In a component taping machine, carrier tape changes direction over two free-running acetal rollers on a sheet-steel wall. Design the fixed part that carries one roller. Distances are from the wall's front face.

- Roller: bore 8.0 mm, length 36.05 mm, plain end faces. It must turn freely, with 0.3 to 0.6 mm of total end float, and must not come off.
- Tape centreline: 29.25 mm from the wall.
- Wall: 1.5 mm thick with a 4.5 mm hole. Directly behind it is a frame tube with an M4 thread through its 4 mm wall.
- Load: up to 16 N across the axis, from tape at 9.3 N turned through about 120 degrees.
- Speed: tape at 8 mm/s, in steps.
- Indoors, no lubrication.
- 120 a year.

At 8 mm/s a ball bearing would be wasted, so the acetal runs directly on a smooth metal journal. I turn it from 303 stainless, which cuts cleanly and needs only passivating to stay free of rust without oil.

The barrel is 7.9 mm in diameter, 0.1 mm under the bore. It is 36.5 mm long, so the roller has 0.45 mm of end float however hard the sleeve is clamped. A 12 mm head, 2 mm thick, overlaps the bore by 2 mm all round and keeps the roller on.

A 4.5 mm through hole takes one long M4 screw into the frame. The tape's moment at the wall is 16 x 29.25 = 470 N mm. About 370 N of clamping keeps the chamfered foot from lifting, and an M4 screw gives several times that. Bending stress in the barrel is only about 11 MPa. Both ends have 0.3 mm chamfers; the one at the foot lets the roller slide on without being scraped.

The model, in OpenSCAD:

```openscad
// Turning sleeve.

$fn = 96;

RECESS_Y = -163;
TAPE_W = 8;
HOLE_EDGE = 1.75;
HOLE_TO_POCKET = 3.5;
TURRET_Y = -81;
HEAD_R = 110;
POCKET_Y = TURRET_Y - HEAD_R;
HOLE_Y = POCKET_Y - HOLE_TO_POCKET;
TAPE_Y = HOLE_Y - HOLE_EDGE + TAPE_W / 2;
CLEARANCE = 4.5;  // M4

TURNING_BORE = 8;
TURNING_L = RECESS_Y - TAPE_Y + 7;

body_r = (TURNING_BORE - 0.1) / 2;
body_l = TURNING_L + 0.25;
flange_r = 12 / 2;
end_z = TURNING_L + 2.25;
edge = 0.3;  // chamfer at both ends

rotate_extrude()
    polygon([
        [CLEARANCE / 2, 0],
        [body_r - edge, 0],
        [body_r, edge],
        [body_r, body_l],
        [flange_r, body_l],
        [flange_r, end_z - edge],
        [flange_r - edge, end_z],
        [CLEARANCE / 2, end_z]
    ]);
```
